This piece joins the two bottom tubes of a generator's frame, carries the engine's two rubber mounts and holds the wheel axle.

Datum: midway between the tubes, on the axle's axis, which is level with the tube axes.
- Tubes: 28 mm across, parallel, axes 203 mm to the left and right.
- Axle: a 16 mm round bar underneath, which passes through both tubes to the wheels. Two M8 bolts from above hold it, 150 mm to the left and right.
- Mounts: bases 39 mm across on top, M8 studs pointing down, 58 mm right and 104 mm left, both 22 mm behind the axle. Their nuts go on from below.
- Load: 210 N from the two mounts at rest, 420 N on a bump, with constant shaking. The wheels bend the axle with 15 N·m, doubled on a bump.
- Nothing may hang lower than the tubes' underside.
- Wet and muddy. Yearly need: 20,000.

The axle fixes the height: its top is 8 mm above the tube axes, so the web's underside lies there and the bolts pull bar and web together. The web is 64 mm wide, from 19 mm ahead of the axle to 45 mm behind it, so one piece takes both the axle and the mounts.

It is a channel of 2.5 mm S235 with its flanges down. They are 22 mm deep and end 11.5 mm below the tube axes, inside the tubes' 14 mm. With 210 N on each mount the largest moment is 25 N·m, at the right one. The section modulus there, less the stud hole, is about 620 mm³, so the stress is 40 MPa. The axle's 30 N·m adds 48 MPa at most.

The web butts on the tubes, and the flanges are coped round them. All four holes are 9 mm. A progressive die makes the piece, and it is powder coated after welding.

The part in FreeCAD (millimetres):

```python
"""Engine cross member. The origin lies midway between the tubes, 13 mm behind the axle's axis; x points left, y to the rear."""

import math
import FreeCAD as App
import Part
from FreeCAD import Vector

TUBE_D = 28
POST_Y = 203
CROSS_W, CROSS_D, CROSS_T, CROSS_LIFT = 64, 22, 2.5, 8
ENGINE_CROSS_X = 80
CLEAR = {4: 4.5, 5: 5.5, 6: 6.6, 8: 9}  # holes for bolts
AXLE_X = 93
AXLE_BOLT_Y = 150
AXIS_Y = 38
ENGINE_MOUNT_X = 71
ENGINE_MOUNTS = (-96, 66)


def rounded_block(length, w, height, z, radius):
    """Block on z, centred on x and y, with its two long top edges rounded."""
    block = Part.makeBox(length, w, height, Vector(-length / 2, -w / 2, z))
    edges = [
        e for e in block.Edges
        if e.BoundBox.XLength > length / 2 and e.CenterOfMass.z > z + height / 2
    ]
    return block.makeFillet(radius, edges)


def channel(w, depth, t, lift, length):
    """Sheet bent to a channel that opens downwards, centred on x; the inside radii are t."""
    base = lift + t - depth
    outside = rounded_block(length, w, depth, base, 2 * t)
    inside = rounded_block(length, w - 2 * t, depth - t, base, t)
    return outside.cut(inside)


def coped(w, depth, t, lift, span):
    """A channel between two tubes at x = +-span: its web butts on them, its flanges are coped, its bends relieved."""
    body = channel(w, depth, t, lift, 2 * (span - math.sqrt(TUBE_D ** 2 / 4 - lift ** 2)))
    relief_w = 3 * t + 1
    for x in (-span, span):
        tube = Part.makeCylinder(TUBE_D / 2, 2 * w, Vector(x, -w, 0), Vector(0, 1, 0))
        below = Part.makeBox(TUBE_D, 2 * w, TUBE_D, Vector(x - TUBE_D / 2, -w, -TUBE_D))
        body = body.cut(tube).cut(below)
        for y in (-(w - t) / 2, (w - t) / 2):
            relief = Part.makeBox(
                TUBE_D, relief_w, TUBE_D,
                Vector(x - TUBE_D / 2, y - relief_w / 2, lift - t - 0.5),
            )
            body = body.cut(relief)
    return body


member = coped(CROSS_W, CROSS_D, CROSS_T, CROSS_LIFT, POST_Y)
bolts = [
    Part.makeCylinder(CLEAR[8] / 2, TUBE_D, Vector(x, y, 0))
    for x, y in [(AXIS_Y + y, ENGINE_CROSS_X - ENGINE_MOUNT_X) for y in ENGINE_MOUNTS]
    + [(s * AXLE_BOLT_Y, ENGINE_CROSS_X - AXLE_X) for s in (-1, 1)]
]

result = member.cut(bolts)
Part.show(result)
```
